- Holds one hobby servo on its side, so that it can drive a forked link, and ties it to the rest of a small robot.
- Servo: case 40.8 x 20 mm, reaching 27 mm below the ears' undersides. Ears are 54 mm long with 4.5 mm holes at 48 x 10 mm. The shaft is 10.5 mm off the case's middle. The horn's face is 17.6 mm above the ears' undersides.
- Fork: 52 mm between its arms. Opposite the horn it turns on a bought 4.2 mm post and bearing, which take 1.9 mm outside this part. Leave 0.5 mm of play.
- Other brackets bolt on beneath the servo: 8 mm bore, four M3 holes on a 14 mm circle, screw heads 1 mm high. One pattern must lie on the fork's middle plane.
- A foot plate also bolts on beneath, with four M3 screws and 8 mm flange nuts at 48 x 10 mm: one row on the fork's middle plane, the other 10 mm nearer the wall.
- At the shoulder there is no post, and an L bracket bolts to the outside of the wall: two M3 screws 14 mm apart along the servo, at the shaft's height, centred 10.5 mm from the case's middle on the side away from the shaft.
- The shaft may lie toward either end.
- Torque: 1.47 N m at stall.
- 32,000 a year, for indoor use.

The fork sets the main size. From 52 mm I take 0.5 of play, 1.9 for the idler and 17.6 for the horn, and 32 mm is left from the wall's outer face to the ears. At 32,000 a year this is a progressive-die part in 2 mm 5052-H32: a floor, one wall for the post and two ears for the servo, with holes near the bends drilled afterwards.

The wall stands 3 mm clear of the case, room for the pivot screw's end. Its post hole is repeated 10.5 mm either side of the middle, so one shape serves both hands. The shaft lies 13.5 mm above the underside, which leaves 1.5 mm below the case for the low screw heads.

The pattern on the fork's middle plane runs out past the ears' face, so a tongue of floor continues between the ears to 37 mm. Round reliefs end the ears' bends beside it. Stall torque loads the ears with only 1,470 / 48 = 31 N each.

The model, in CadQuery:

```python
"""Cradle: x along the servo from the middle of its case, y from the wall's outer face toward the horn, z up from the floor's underside."""

from math import cos, radians, sin
import cadquery as cq

T = 2
BEND_R = 2  # one thickness, so that 5052-H32 bends without cracks
BEND_OUT = BEND_R + T
CORNER_R = 2
BORE = 8
BOLT_CIRCLE = 14
M3_HOLE = 3.2
M4_HOLE = 4.2
U_SPAN = 56
FORK_PLAY = 0.5  # between the bearing's flange and the fork's arm, for the scatter of the bends and of the servo's height
FLANGE_T = 0.9
POST_D = 4.2  # also the wall's two pivot holes, of which either may take it
POST_L = 3
POST_PROUD = POST_L - T
SERVO_L = 40.8
EAR_PITCH = (48, 10)
OUTPUT = 10.5  # from the middle of the case to the shaft
CRADLE_L = 58
CRADLE_W = 37
CRADLE_H = 25.5
WALL_L = 41
WING_Y = 8.5
EAR_FACE = 32
EAR_GAP = SERVO_L + 0.4
RELIEF_W = T
AXIS_H = 13.5
ROW_2 = U_SPAN / 2 - T - FORK_PLAY - FLANGE_T - POST_PROUD  # the fork's middle plane
ROW_GAP = EAR_PITCH[1]  # the wings repeat the pattern of the servo's ears
ROW_1 = ROW_2 - ROW_GAP


def ring(x, y, d=M3_HOLE, start=0):
    return [(x + BOLT_CIRCLE / 2 * cos(radians(a)), y + BOLT_CIRCLE / 2 * sin(radians(a)), d) for a in range(start, start + 360, 90)]


def pattern(x, y, start=0, bore=BORE):
    return [(x, y, bore), *ring(x, y, start=start)]


def grid(pitch_x, rows, d):
    return [(k * pitch_x / 2, y, d) for y in rows for k in (-1, 1)]


WING_HOLES = grid(EAR_PITCH[0], (ROW_1, ROW_2), M4_HOLE)
CRADLE_HOLES = pattern(0, ROW_1) + pattern(-OUTPUT, ROW_2) + pattern(OUTPUT, ROW_2) + WING_HOLES
WALL_HOLES = [hole for x in (-OUTPUT, OUTPUT) for hole in pattern(x, AXIS_H, bore=POST_D)]
EAR_HOLES = grid(EAR_PITCH[0], (AXIS_H - EAR_PITCH[1] / 2, AXIS_H + EAR_PITCH[1] / 2), M4_HOLE)


def holes(spots, plane="XY", origin=(0, 0, 0)):
    sketch = cq.Workplane(plane, origin=origin)
    for x, y, d in spots:
        sketch = sketch.moveTo(x, y).circle(d / 2)
    return sketch


def bent_angle(y, z, reach_y, height, x=0):
    """Section across x of a sheet bent up: its outer corner at (y, z), its foot reach_y long (either way)."""
    inward = 1 if reach_y > 0 else -1
    return (
        cq.Workplane("YZ", origin=(x, 0, 0))
        .moveTo(y + reach_y, z)
        .lineTo(y + inward * BEND_OUT, z)
        .tangentArcPoint((y, z + BEND_OUT), relative=False)
        .lineTo(y, z + height)
        .lineTo(y + inward * T, z + height)
        .lineTo(y + inward * T, z + BEND_OUT)
        .tangentArcPoint((y + inward * BEND_OUT, z + T), relative=False)
        .lineTo(y + reach_y, z + T)
        .close()
    )


ear_root = EAR_FACE - BEND_OUT
ear_x = EAR_GAP / 2
relief_x = ear_x - RELIEF_W / 2
tongue_x = ear_x - RELIEF_W

cradle = (
    cq.Workplane("XY")
    .moveTo(CRADLE_L / 2, WING_Y)
    .lineTo(CRADLE_L / 2, ear_root)
    .lineTo(ear_x, ear_root)
    .threePointArc((relief_x, ear_root - RELIEF_W / 2), (tongue_x, ear_root))  # bend reliefs
    .lineTo(tongue_x, CRADLE_W)
    .lineTo(-tongue_x, CRADLE_W)
    .lineTo(-tongue_x, ear_root)
    .threePointArc((-relief_x, ear_root - RELIEF_W / 2), (-ear_x, ear_root))
    .lineTo(-CRADLE_L / 2, ear_root)
    .lineTo(-CRADLE_L / 2, WING_Y)
    .close()
    .extrude(T)
    .edges("|Z and (<Y or >Y)")
    .fillet(CORNER_R)
)
cradle = cradle.union(bent_angle(0, 0, WING_Y, CRADLE_H).extrude(WALL_L / 2, both=True))
for x in (-CRADLE_L / 2, EAR_GAP / 2):
    cradle = cradle.union(bent_angle(EAR_FACE, 0, -BEND_OUT - T, CRADLE_H, x).extrude((CRADLE_L - EAR_GAP) / 2))
cradle = cradle.edges("|Y").edges(">Z").fillet(CORNER_R)
cradle = (
    cradle.cut(holes(CRADLE_HOLES).extrude(T))
    .cut(holes(WALL_HOLES, "XZ").extrude(-T))
    .cut(holes(EAR_HOLES, "XZ", origin=(0, EAR_FACE, 0)).extrude(T))
)

result = cradle
```
